- Absorbs engine noise under the middle of a generator's lid. The set is allowed 70 dB(A) at 7 m.
- Datum: x rearward from the crankshaft's axis, z up from the lid's rim.
- Lid's inner skin, even along its length: skirts at x = -324 and 315, crown of 2,478 mm radius with its top at z = 84 and x = -72, corners of 61 mm in front and 23 mm behind.
- Two cross ribs bound the space, 718 mm apart. Beside each, three bonding flanges of 100 × 18 × 2 mm lie on the skin.
- A grip's flange covers the front skirt up to z = 15.
- Hinge rails run beside the ribs with their tops at z = 45, back to x = 306. Near the rear skirt the hinge parts reach 42 mm from each rib.
- Warm air from the engine; the lid tilts 66° when opened.
- The muffler lies openly below, next to the rib at the exhaust end: 208 mm across, top at z = -122, skin at 350 °C. The headers that lead to it reach 550 °C.
- 20,000 pieces yearly.

The liner has to lie close to a curved skin, and flat foam would pull away from the tight rear corner. I therefore have acoustic foam pressed to the lid's own shape and glued in.

Common polyurethane foam, good for about 100 °C, will not do here. The muffler's skin is 197 mm below the liner. At 350 °C and an emissivity of 0.5 it gives off 4.3 kW/m², of which about a quarter, 1.1 kW/m², reaches the foam above it. At 25 W/m²K that warms the foam's face by 43 K, to about 113 °C in air of 70 °C. The headers give off 13 kW/m², but they are slender, and at most about a twentieth of that, 0.65 kW/m², reaches the foam: another 26 K, or about 139 °C at worst. The liner is therefore of melamine foam to UL 94 V-0, in a grade for hot pressing that is good for 150 °C, and its glue is a silicone adhesive that holds at 150 °C too.

It is 8 mm thick. The hinge rails set that: toward the rear the crown comes down, and at x = 280 there are only 6 mm left between foam and rail.

At 716 mm it is 2 mm shorter than the space between the ribs, so it drops in without being forced. It simply lies over the ribs' bonding flanges, since soft foam gives way by their 2 mm and needs no pockets.

Front and rear edges end 18 mm above the rim, which leaves 3 mm over the grip's flange. The two rear corners are cut out 42 mm along the lid, from x = 280 back. There the foam would curve down into the ends of the rails and crowd the hinge parts beside them.

The model, in build123d:

```python
"""Middle lid liner, hot pressed from melamine foam to UL 94 V-0. The lid's rim is at z = 726 here."""

import math
from build123d import *

END_Y, FRONT_X, REAR_X = 596, -326, 321
LID_T, RIM_Z, LID_TOP, LID_REAR_X, LID_FOAM = 2, 726, 812, 317, 8
LID_ROWS = [
    (515, FRONT_X, LID_REAR_X, 0, 2480, -72, 63, 25, 0, 0),
    (528, FRONT_X, LID_REAR_X, 0, 2480, -72, 63, 25, 0, 3),
    (540, -323.5, LID_REAR_X, 0.5, 2480, -71, 62, 25, 4, 22),
    (552, -316, LID_REAR_X, 1.5, 2480, -69, 58, 25, 9, 42),
    (563, -305, 316.5, 4, 2450, -65, 53, 25, 18, 45),
    (573, -295, 313.5, 8.5, 2400, -58, 48, 24, 30, 45),
    (582, -286, 306.5, 15, 2330, -48, 42, 22, 43, 46),
    (589, -278, 299.5, 23.5, 2230, -35, 34, 20, 58, 54),
    (594, -269, 293, 34, 2100, -18, 25, 17, 73, 70),
    (END_Y, -258, 285, 46, 1950, 0, 17, 14, 85, 85),
]
RIB_Y = (-356, 392)
RIB_W = 30
WAYS = {"x": Vector(1, 0, 0), "y": Vector(0, 1, 0), "z": Vector(0, 0, 1)}


def across(axis, at):
    """The sketch plane square to an axis. Its (u, v) are (y, z) across x, (x, z) across y and (x, y) across z."""
    return {"x": Plane.YZ.offset(at), "y": Plane.XZ.offset(-at), "z": Plane.XY.offset(at)}[axis]


def rounded_path(points, radii, closed):
    """Lines through the points, with an arc of each radius in its corner."""
    edges, stops = [], []
    for k, (here, radius) in enumerate(zip(points, radii)):
        if not radius:
            stops.append((here, here))
            continue
        back, on = (points[k - 1] - here).normalized(), (points[(k + 1) % len(points)] - here).normalized()
        half = math.radians(back.get_angle(on)) / 2
        reach = radius / math.tan(half)
        stops.append((here + back * reach, here + (back + on).normalized() * (radius / math.sin(half) - radius), here + on * reach))
    for k, stop in enumerate(stops):
        if len(stop) == 3:
            edges.append(Edge.make_three_point_arc(*stop))
        following = stops[(k + 1) % len(stops)][0]
        if (closed or k + 1 < len(stops)) and (following - stop[-1]).length > 1e-6:
            edges.append(Edge.make_line(stop[-1], following))
    return Wire(edges)


def area_of(corners):
    return sum(a[0] * b[1] - b[0] * a[1] for a, b in zip(corners, [*corners[1:], corners[0]])) / 2


def outline(corners):
    corners = corners if area_of(corners) > 0 else corners[::-1]
    return Face(rounded_path([Vector(c[0], c[1]) for c in corners], [c[2] if len(c) > 2 else 0 for c in corners], True))


def box(u0, u1, v0, v1, radius=0):
    (u0, u1), (v0, v1) = sorted((u0, u1)), sorted((v0, v1))
    return [(u0, v0, radius), (u1, v0, radius), (u1, v1, radius), (u0, v1, radius)]


def rect(*sizes):
    return outline(box(*sizes))


def pad(axis, start, end, sketch, mode=Mode.ADD, at=Location()):
    """Extrudes one face or several from start to end along an axis, in the frame at."""
    faces = [at * across(axis, start).location * face for face in (sketch if isinstance(sketch, list) else [sketch])]
    way = (at * Pos(WAYS[axis] * (end - start))).position - at.position
    extrude(faces, way.length, dir=way.normalized(), mode=mode)


def cut(axis, start, end, sketch, at=Location()):
    pad(axis, start, end, sketch, Mode.SUBTRACT, at)


def lid_section(row, wall, bottom):
    y, front, rear, drop, crown, crown_x, front_r, rear_r, top_slope, corner_slope = row
    top, corner = math.radians(top_slope), math.radians(corner_slope)
    front_in, rear_in = wall * (1 - math.sin(top) * math.sin(corner)) / math.cos(corner), wall * math.cos(top)
    with BuildSketch() as section:
        add(rect(front + front_in, rear - rear_in, bottom, LID_TOP + 1))
        with Locations((crown_x, LID_TOP - drop - crown)):
            Circle(crown - rear_in, mode=Mode.INTERSECT)
        for side, radius in ((0, front_r), (-1, rear_r)):
            fillet(section.vertices().group_by(Axis.X)[side].sort_by(Axis.Y)[-1], radius - rear_in)
    return across("y", y - wall * math.sin(top)).location * section.face()


def lid_span(start, end, wall, bottom, mode=Mode.ADD):
    """The lid's even middle between two values of y, so far under its skin."""
    extrude(Pos(0, start - LID_ROWS[0][0], 0) * lid_section(LID_ROWS[0], wall, bottom), end - start, dir=(0, 1, 0), mode=mode)


start, end = RIB_Y[0] + RIB_W / 2 + 1, RIB_Y[1] - RIB_W / 2 - 1
with BuildPart() as part:
    lid_span(start, end, LID_T, RIM_Z)
    lid_span(start, end, LID_T + LID_FOAM, RIM_Z, Mode.SUBTRACT)
    cut("y", start, end, rect(FRONT_X, REAR_X, RIM_Z, RIM_Z + 18))
    for y in (start, end):  # room for the hinge rails
        cut("z", RIM_Z, LID_TOP, rect(280, REAR_X, y - 42, y + 42))

result = part.part
```
